Grip on wet slopes of 40% is the job of this tyre, for the two driven wheels of a lawn robot. Datum: axle axis at the wheel's outer face; z outward, mm.

- It goes on a nylon rim of R 99 at z -3, widening to R 99.6 at z -54. The rim has a flat outer face at z -3 and is open at its inner edge.
- A wheel cap of R 89.3 fills the middle of the outer face.
- Rolling radius: 113, which sets the mower's height. Nothing beyond R 117. Width: 56.
- Pull: 8 N·m at most, about 71 N at the ground.
- It must not creep or come off sideways when the mower turns on the spot.
- It must grip soft ground, yet roll on paving.
- Sun, rain and frost. 40,000 a year.

EPDM stands sun, rain and frost. It is moulded and vulcanised onto the rim over a bonding agent, so no fitting or gluing follows. The bond is some 32,000 mm² and sees 81 N at the rim at full torque, so creep is no concern.

Against side forces the rubber also wraps the rim. It covers the outer face with 3 mm, down to the cap, and hooks 1.6 mm over the inner edge.

The base is 4 mm thick at the outer face and 3.4 mm at the inner edge, with its running face at R 103. Along each edge stand 13 lugs, almost 10 mm high, that dig into soft ground. They taper from 21 mm long at the running face to 13 mm at the tip, so they don't fold under load. Between them are 13 pairs of round studs, Ø9 at the tip and as high as the lugs. They carry the wheel on paving between one lug and the next.

Four slides form the running face; the flared studs strip out of them.

The model, in CadQuery:

```python
"""Tread."""

import math
import cadquery as cq

WALL = 3
SIDES = (-1, 1)  # inner and outer stud of a pair
AXLE_Z = 113
WHEEL_W = 56
TREAD_R = 103
LUGS = 13
LUG_TIP_W = 6.5
RIM_R = 99
CAP_R = 89.5


def slope(degrees):
    return math.tan(math.radians(degrees))


def around(piece, start):
    """The piece, repeated about z for each lug."""
    return (
        cq.Workplane("XY")
        .polarArray(0, start, 360, LUGS)
        .eachpoint(lambda loc: piece.moved(loc))
    )


root, tip = TREAD_R - 1.5, AXLE_Z - 0.2

tread = (
    cq.Workplane("XZ")
    .moveTo(CAP_R, 0)
    .lineTo(TREAD_R - 1, 0)
    .tangentArcPoint((1, -1))
    .lineTo(TREAD_R, 1 - WHEEL_W)
    .tangentArcPoint((-1, -1))
    .lineTo(RIM_R - 1, -WHEEL_W)
    .lineTo(RIM_R - 1, 2 - WHEEL_W)
    .lineTo(RIM_R + 0.6, 2 - WHEEL_W)
    .lineTo(RIM_R, -WALL)
    .lineTo(CAP_R, -WALL)
    .close()
    .revolve(360, (0, 0), (0, 1))
)

lug_side = (
    cq.Workplane("XZ")
    .polyline([(root - 1, 0), (tip + 1, 0), (tip + 1, -LUG_TIP_W), (root - 1, -10)])
    .close()
    .extrude(20, both=True)
)
lugs = (
    cq.Workplane("XY")
    .polyline([(root, -11), (tip, -6.5), (tip, 6.5), (root, 11)])
    .close()
    .extrude(-10)
    .edges("|Z and >X")
    .fillet(1)
    .intersect(lug_side)
    .mirror("XY", (0, 0, -WHEEL_W / 2), union=True)
)

stud_h = tip - root
studs = cq.Compound.makeCompound(
    [
        cq.Solid.makeCone(
            9 / 2,
            9 / 2 + stud_h * slope(14),
            stud_h,
            cq.Vector(tip, 0, -WHEEL_W / 2 + s * 9),
            cq.Vector(-1, 0, 0),
        )
        for s in SIDES
    ]
)

result = tread.union(
    around(lugs.val(), 90).add(around(studs, 90 + 180 / LUGS))
)
```
